- Bolts to the end of a robot's shoulder shaft and gives a balancing spring a 25 mm throw.
- Datum: the shaft's end face and axis. The shaft is 100 mm wide with a 40 mm bore, and has eight 11 mm holes on a 38 mm radius, the first at 22.5°.
- M10 screws through these holes also hold a part at the shaft's far end, so use as many as fit.
- The spring's pivot lies at 0°, 25 mm out. It is a ring of 25 mm outside and 20 mm bore, clamped by an M20 screw.
- The spring's eye begins 20 mm from the datum and sweeps across this part.
- Pull up to 9 kN, centred 32 mm from the datum.
- Quantity: 200 a year.

The eye sweeps past at 20 mm, so the crank is a flat plate 19.5 mm thick and its M10 heads are sunk in 10.5 mm counterbores. A 4 mm spigot, 39.96 mm wide, centres it in the shaft's bore.

The pivot screws straight into the plate. Its M20 thread runs through the plate and clips the spigot's edge. The two shaft holes beside it stay unused: they lie 17.7 mm from the pivot, and a 17.5 mm counterbore there would cut into the thread. Six screws remain. The spring asks 9 kN × 25 mm = 225 N m of them; at 40 kN each and 0.12 friction they hold 6 × 40 × 0.12 × 38 = 1,090 N m.

The outline is a 52 mm radius with a small nose on the pivot's side. It is milled from a C45 block, tapped and blackened.

The model, in FreeCAD:

```python
"""Short spring crank."""

import math
import FreeCAD as App
import Part
from FreeCAD import Vector

CLEAR = {3: 3.4, 4: 4.5, 5: 5.5, 6: 6.6, 8: 9, 10: 11, 12: 13.5, 16: 17.5, 20: 22}
TIGHT = 0.02  # the spigot's play on each side in the shaft's bore


def polar(r, angle, about=(0, 0)):
    return about[0] + r * math.cos(math.radians(angle)), about[1] + r * math.sin(math.radians(angle))


def circle_of(r, count, start=0, about=(0, 0)):
    return [polar(r, start + 360 * k / count, about) for k in range(count)]


def heading(a, b):
    return math.degrees(math.atan2(b[1] - a[1], b[0] - a[0]))


SHAFT_W, SHAFT_BORE, SHAFT_BOLTS = (-16, 110), 40, circle_of(38, 8, 22.5)
CASE_Y = 148
PACK_Y = 290
SPIGOT = 4
THROWS = {2: 56, 3: 25}
EYE_T = 24


def lever(a, ra, b, rb):
    """Two circles and the tangents between them."""
    along, spread = heading(a, b), math.degrees(math.acos((ra - rb) / math.dist(a, b)))
    big = [Vector(*polar(ra, angle, a), 0) for angle in (along + spread, along + 180, along - spread)]
    small = [Vector(*polar(rb, angle, b), 0) for angle in (along - spread, along, along + spread)]
    return Part.Face(Part.Wire([
        Part.Arc(*big).toShape(),
        Part.LineSegment(big[2], small[0]).toShape(),
        Part.Arc(*small).toShape(),
        Part.LineSegment(small[2], big[0]).toShape(),
    ]))


def holes(points, d, top, depth):
    """Cylinders that go down from the top level, to be cut away."""
    return [Part.makeCylinder(d / 2, depth, Vector(x, y, top - depth)) for x, y in points]


SPRING_CRANK_T = PACK_Y - EYE_T / 2 - 0.5 - CASE_Y - SHAFT_W[1]


def crank_bolts(axis):
    return [p for p in SHAFT_BOLTS if math.dist(p, (THROWS[axis], 0)) > 22]


axis = 3

part = lever((0, 0), 52, (max(THROWS[axis], 34), 0), 22).extrude(Vector(0, 0, SPRING_CRANK_T))
part = part.fuse(Part.makeCylinder(SHAFT_BORE / 2 - TIGHT, SPIGOT, Vector(0, 0, -SPIGOT))).removeSplitter()
part = part.cut(holes(crank_bolts(axis), CLEAR[10], SPRING_CRANK_T, SPRING_CRANK_T))
part = part.cut(holes(crank_bolts(axis), 17.5, SPRING_CRANK_T, 10.5))
part = part.cut(holes([(THROWS[axis], 0)], 20, SPRING_CRANK_T, SPRING_CRANK_T + SPIGOT))

result = part.removeSplitter()
Part.show(result)
```
